This plate carries one end of a hand-turned shaft and locks its position. Measure from the shaft's axis, and forward from the faces of two posts on which the plate lies.

- The posts are 20 wide, centred 72 to each side, with upright M5 nut slots. A 4 mm pin stands 2 mm out of each, level with the shaft.
- The 8 mm shaft runs in a flanged bush of 10 mm outside diameter.
- A pinion of 20 mm pitch radius drives one rack above and one below. The racks' backs lie 31 from the axis, and their faces fill 4 to 14 mm forward of the posts. They must not climb out of mesh.
- A 5 mm locking pin stands at radius 20. One step should move a rack about 12.5 mm.
- Other parts slide past 16 mm forward of the posts.

The shaft carries up to 3.5 N m. The robot works in rain. 120 a year.

Start with the step: 2π × 20 / 12.5 is almost exactly ten, so ten holes lie on radius 20. They are 5.2 mm for the 5 mm pin, with 7 mm of metal between neighbours. At 3.5 N m the pin presses with 175 N, which is 175 / (5 × 2) = 17.5 MPa on a 2 mm edge. Stainless 304 takes that and the rain without a coating.

The same sheet holds the racks in mesh. Its upper and lower edges are bent forward into lips, 0.3 mm behind the racks' backs. They reach 13 mm from the posts, so they cover 9 mm of each rack's 10 and stay 3 mm clear of what slides past. The inner bend radius of 2 ends where the rack begins.

The plate is laser cut, 164 wide. The bush's seat is reamed and the two 4.1 mm pin holes are drilled in one jig, because they set the shaft's height. Four 5.5 mm holes take the screws.

CAD program (FreeCAD, mm):

```python
"""Index plate. Carries the width shaft, and backs the racks with its lips; a dowel in each post sets its height."""

import math

import FreeCAD as App
import Part
from FreeCAD import Vector

CLEAR = {3: 3.4, 4: 4.5, 5: 5.5, 6: 6.6}  # clearance holes, medium series
PROFILE = 20
FRAME_X = 72
DOWEL_D = 4
DOWEL_PLAY = 0.1
MODULE = 1
PINION_TEETH = 40
RACK_H = 12
PINION_R = MODULE * PINION_TEETH / 2
WIDTH_RACK_BACK = PINION_R + RACK_H - MODULE
BUSH_D = 10
INDEX_T, INDEX_LIP, INDEX_R, INDEX_HOLES, INDEX_HOLE_D, INDEX_BOLT_Z, INDEX_PLAY = 2, 13, 20, 10, 5.2, 10, 0.3


def block(half_x, half_y, bottom, top, r):
    """A box centred on the Z axis, with its two long bottom edges rounded."""
    box = Part.makeBox(2 * half_x, 2 * half_y, top - bottom, Vector(-half_x, -half_y, bottom))
    edges = [e for e in box.Edges if abs(e.CenterOfMass.z - bottom) < 1e-6 and abs(abs(e.CenterOfMass.y) - half_y) < 1e-6]
    return box.makeFillet(r, edges)


def hole(x, y, d):
    return Part.makeCylinder(d / 2, INDEX_T, Vector(x, y, 0))


edge = WIDTH_RACK_BACK + INDEX_PLAY + INDEX_T
half_length = FRAME_X + PROFILE / 2
plate = block(half_length, edge, 0, INDEX_LIP, 2 * INDEX_T)
plate = plate.cut(block(half_length, edge - INDEX_T, INDEX_T, INDEX_LIP, INDEX_T))

holes = [hole(0, 0, BUSH_D)]
for i in range(INDEX_HOLES):
    angle = 2 * math.pi * i / INDEX_HOLES
    holes.append(hole(INDEX_R * math.cos(angle), INDEX_R * math.sin(angle), INDEX_HOLE_D))
for x in (-FRAME_X, FRAME_X):
    for y in (-INDEX_BOLT_Z, INDEX_BOLT_Z):
        holes.append(hole(x, y, CLEAR[5]))
    holes.append(hole(x, 0, DOWEL_D + DOWEL_PLAY))
plate = plate.cut(holes)

result = plate
Part.show(result)
```
